Each end of a fast ball screw runs in a pair of angular contact bearings. We need the block that ties them to an aluminium beam.

- Bearing pair: 32 mm outside, 18 mm long. Its outer face is the datum; "inboard" is along the screw from there.
- The screw is 25 mm across, with a 20 mm neck beside the bearings that ends 30 mm inboard.
- Mounting face: 32 mm behind the axis, in a channel 58 mm high, centred on the axis.
- M5 threads in it 38 and 54 mm inboard, 18 mm above and below the axis. Screws go in from the front.
- A retaining plate closes the outer face with four M4 screws, 38 x 36 mm apart.
- A moving plate passes 33 mm in front of the axis. The screw heads on the nut's flange stop 84 mm inboard, or 66 mm when an emergency stop crushes the bumper.
- Thrust up to 2,000 N either way, thousands of reversals an hour.
- Yearly quantity: 1,200.

Thrust acts 32 mm off the mounting face, so the block wants to tip. I give it a long foot: the bearing part is 27.4 mm long, the foot reaches 61 mm inboard, under the screw, where its four M5 screws can be driven past the screw from the front.

The worst case is thrust inboard. 64 N m about the foot's end loads the nearer screws with about 1.3 kN each, well inside an M5's preload. The foot is 12 mm thick and 48 mm wide. Where it leaves the block it sees 2,000 N x 26 mm over 1,152 mm³, so 45 MPa, which 6061-T6 bears under reversal, but not at a sharp inner corner: that would at least double the stress, to 90 MPa or more, about all that the alloy endures. So the corner has a 4 mm radius; the peak is then about 63 MPa, and the screw heads still clear it.

The 32 mm seat is 17.4 mm deep, held to ±0.05 mm, and bored from the open end. Behind it a 25 mm hole clears the neck and leaves a 3.5 mm shoulder for the outer ring. In a seat of the full 18 mm the retaining plate would not grip the rings: each may be up to 0.25 mm under its 9 mm, so the pair could shift by up to 0.5 mm at every reversal. The block's outer face therefore lies 0.6 mm inboard of the datum, so that the plate bears on the ring and not on the block, even with the shortest pair. As that leaves a gap behind the plate, its M4 screws get only 0.6 N m, lest they bend it: about 0.75 kN each, 3 kN in all, which is 1.5 times the thrust. A 4 mm plate of mild steel with a 27 mm hole then sees about 210 MPa, and yields at 235. Screws as light as that need thread locker against the reversals. The front ends 28 mm from the axis, 5 mm short of the moving plate. It is milled from a block and anodised.

The model, in CadQuery:

```python
"""Bearing housing. About the screw's axis, with the bearings' outer face at x = 0."""

import cadquery as cq

CLEAR = {2: 2.4, 3: 3.4, 4: 4.5, 5: 5.5, 6: 6.6, 8: 9, 10: 11}
LEAD_IN = 0.5
CHANNEL_Y = 8
SCREW_Y = 40
HOUSING_L = 28
HOUSING_H = 48
HOUSING_FOOT = 61
HOUSING_SOLE = 12
HOUSING_SCREWS = (16, 36)
RETAINER_SCREWS = (38, 36)
BIG_BEARING = (15, 21, 32, 9)
BEARING_PROUD = 0.6  # the retaining plate bears on the ring, not on the block; the seat's depth is held to 0.05 either way

back, face = CHANNEL_Y - SCREW_Y, -BEARING_PROUD
across = cq.Workplane("YZ")
sole = cq.Workplane("XZ", origin=(-46, back + HOUSING_SOLE, 0))

part = (
    cq.Workplane("XY")
    .polyline(
        [
            (face, back),
            (face, 28),
            (-HOUSING_L, 28),
            (-HOUSING_L, back + HOUSING_SOLE),
            (-HOUSING_FOOT, back + HOUSING_SOLE),
            (-HOUSING_FOOT, back),
        ]
    )
    .close()
    .extrude(HOUSING_H / 2, both=True)
)

# the rounded corner is where the foot bends most
part = part.edges(cq.selectors.NearestToPointSelector((-HOUSING_L, back + HOUSING_SOLE, 0))).fillet(4)

# Bores of H7 with a lead-in.
part = part.copyWorkplane(across).circle(BIG_BEARING[2] / 2).cutBlind(-2 * BIG_BEARING[3])
part = part.faces(">X").edges("%CIRCLE").chamfer(LEAD_IN)
part = part.copyWorkplane(across).circle(25 / 2).cutBlind(-HOUSING_L)

part = part.copyWorkplane(sole).rarray(*HOUSING_SCREWS, 2, 2).circle(CLEAR[5] / 2).cutBlind(HOUSING_SOLE)

# Tapped holes, at the major diameter.
part = part.copyWorkplane(across).rarray(*RETAINER_SCREWS, 2, 2).circle(4 / 2).cutBlind(-12)

result = part
```
